Four of these tie the two side rails of a belt conveyor together and carry the sheet-steel bed under the belt: 1,600 a year.

Take the member's middle as datum. The rails' inner faces are 180 mm away at each end. Each rail has two holes for M5 screws, 17 mm either side of the member's centreline, and the screws reach 13.4 mm past the rail's face. The bed's underside lies 10.5 mm above the screws' line. Its M5 studs come down on the centreline, 89.5 mm either side of the middle, and end 28.5 mm below the bed's underside. They take lock nuts 6.2 mm high and 8 mm across flats.

At worst all the goods, 250 N, rest on one member. It must keep the rails square. Indoors, dry; there is no welding.

The two screws at each end set the section: an aluminium 6063-T6 extrusion, sawn to 360 mm, with screw ports built in. The ports sit at ±17 mm with a 4.2 mm core, so they need only tapping, M5 and 20 mm deep. No end plates or welds are needed.

The box is 50 mm wide, which gives the rails a broad face to square against, and 21 mm high. That height leaves 7.5 mm of stud below it for the 6.2 mm nut.

Outer walls are 2 mm. Two inner webs stand just beside the stud holes, under the nuts, so that tightening doesn't crush the box.

With 125 N at each stud, 90.5 mm from the rail, the bending moment is 11,300 N·mm. At the drilled section that makes about 6 MPa.

The part in CadQuery (millimetres):

```python
"""Cross member. Along z, about its middle; y is up."""

import cadquery as cq

WIDTH = 390
PULLEY_W = 356
PLAY = 0.2
CLEAR = {3: 3.4, 4: 4.5, 5: 5.5, 6: 6.6, 8: 9}  # clearance holes
PITCH = {3: 0.5, 4: 0.7, 5: 0.8, 6: 1, 8: 1.25}  # coarse threads
WALL, BOX_T = 2.5, 15
CROSS_W, CROSS_H, CROSS_L, CROSS_WALL = 50, 21, WIDTH - 2 * BOX_T, 2
PORT_X, PORT_DEEP = 17, 20
BED_W = 177
BED_Y = (PULLEY_W - BED_W) / 2


def cross_profile():
    port = 5 - PITCH[5]
    web_h = CROSS_H - CROSS_WALL  # ends inside the walls
    inside = (
        cq.Workplane("XY")
        .box(CROSS_W - 2 * CROSS_WALL, CROSS_H - 2 * CROSS_WALL, CROSS_L)
        .edges("|Z")
        .fillet(1)
    )
    tube = cq.Workplane("XY").box(CROSS_W, CROSS_H, CROSS_L).edges("|Z").fillet(1.5).cut(inside)

    # webs with screw ports
    ports = cq.Workplane("XY").rarray(2 * PORT_X, 1, 2, 1)
    webs = ports.box(CROSS_WALL, web_h, CROSS_L)
    bosses = ports.circle(port / 2 + WALL).extrude(CROSS_L / 2, both=True)
    bores = ports.circle(port / 2).extrude(CROSS_L / 2, both=True)

    # webs under the bed's nuts
    bed_webs = (
        cq.Workplane("XY")
        .rarray(CLEAR[5] + CROSS_WALL + PLAY, 1, 2, 1)
        .box(CROSS_WALL, web_h, CROSS_L)
    )
    return tube.union(webs).union(bosses).cut(bores).union(bed_webs)


member = cross_profile()
for end in (">Z", "<Z"):
    member = (
        member.faces(end)
        .workplane(origin=(0, 0, 0))
        .rarray(2 * PORT_X, 1, 2, 1)
        .hole(5, PORT_DEEP)  # M5
    )

bed_holes = (
    cq.Workplane("XZ")
    .pushPoints([(0, -BED_Y), (0, BED_Y)])
    .circle(CLEAR[5] / 2)
    .extrude(CROSS_H, both=True)
)
member = member.cut(bed_holes)

result = member
```
